The front of a portrait display housing shows bare sheet edges round the picture. A border should hide them and match the milky, translucent panels on the housing's sides.

Datum: the centre of the screen's face.
- Housing: aluminium, 444 mm wide over its side panels and 733 mm high.
- Metal lips round the display leave an opening 416 mm wide and 707 mm high.
- Picture: 393 × 698 mm, centred; it must stay clear.
- The lips have 2.3 mm pilot holes for 2.9 mm tapping screws, 212.5 mm to each side and 361.5 mm up and down.
- Fitted at about 20 °C and used from 5 to 40 °C without cracking or bowing.
- Passengers may touch it.
- 20 a year.

Opal acrylic sheet is what matches milky panels, and a laser cuts it with a glossy edge. The border is 2 mm thick and made in one piece, so no joints show at the corners.

Outside it measures 444 × 738 mm. It is flush with the side panels and covers the housing's top and bottom edges by 2.5 mm. The opening is 416 × 707 mm, in line with the metal lips, and leaves at least 4.5 mm round the picture. Corners are rounded to 4 mm outside and 3 mm inside, since a sharp inner corner starts cracks in acrylic.

Heat decides the holes. Acrylic grows about 47 millionths per degree more than aluminium. Over the 723 mm between holes and 20 degrees that is 0.7 mm, or 0.35 mm at each end. A 4 mm hole round a 2.9 mm screw gives 0.55 mm each way. The four screws are only snug, so that the sheet can slide under their heads.

Four screws alone don't make the border safe from passengers' hands. Each side is a strip 14 mm wide and 2 mm thick over 723 mm: even with its ends clamped, a pull of only 0.15 N at the middle lifts it by about 10 mm, so a finger can bend it off the lip and break it. White double-sided acrylic foam tape, 6 mm wide and 1 mm thick, therefore holds the border to the lips along all four sides, 2 mm back from the opening and ending 10 mm short of the screws; it is soft enough to give by the 0.35 mm that heat asks for.

The worst pull is a fingernail's at the outer edge, about 10 mm from the tape's middle. The border's stiffness spreads the pull over about 25 mm of tape and the twist over about 90 mm. At 10 N that is 10 / (25 × 6) = 0.07 N/mm² from the pull and (10 × 10 / 90) / (6² / 6) = 0.19 N/mm² from the twist, together 0.26 N/mm²; such tape holds about 0.6 N/mm² in a short pull.

At each screw a nylon washer, 7 mm across and 1 mm thick, goes between border and lip, or the screw bends the corner down by the tape's thickness and cracks it.

The part in FreeCAD (millimetres):

```python
"""Screen surround."""

import FreeCAD as App
import Part
from FreeCAD import Vector

ACRYLIC = 2
FRONT_HALF, FRONT_HIGH, FRONT_LIP = 222, 733, 12  # 32 inch
TRAY_LIP = 13
SURROUND_SCREW_IN, SURROUND_EDGE = 5, 7.5  # the opal border round the front screen
OPAL_HOLE = 4  # panels and border expand under screws that are only snug
SIDES = (-1, 1)  # right, left


def rounded_plate(width, height, radius):
    """A plate centred on the z axis, with its upright edges rounded."""
    plate = Part.makeBox(width, height, ACRYLIC, Vector(-width / 2, -height / 2, 0))
    upright = [e for e in plate.Edges if e.BoundBox.ZLength > ACRYLIC / 2]
    return plate.makeFillet(radius, upright)


def holes(places, d, depth=6):
    return [Part.makeCylinder(d / 2, depth, place, Vector(0, 0, -1)) for place in places]


SURROUND_Y, SURROUND_Z = FRONT_HALF - ACRYLIC - SURROUND_EDGE, FRONT_HIGH / 2 - SURROUND_SCREW_IN
SURROUND_SCREWS = [Vector(x * SURROUND_Y, y * SURROUND_Z, ACRYLIC) for x in SIDES for y in SIDES]

# its back lies on 1 mm foam tape, and at the screws on 1 mm nylon washers
border = rounded_plate(2 * FRONT_HALF, 2 * (SURROUND_Z + SURROUND_EDGE), 4)
border = border.cut(rounded_plate(2 * (FRONT_HALF - ACRYLIC - FRONT_LIP), FRONT_HIGH - 2 * TRAY_LIP, 3))
border = border.cut(holes(SURROUND_SCREWS, OPAL_HOLE))

result = border
Part.show(result)
```
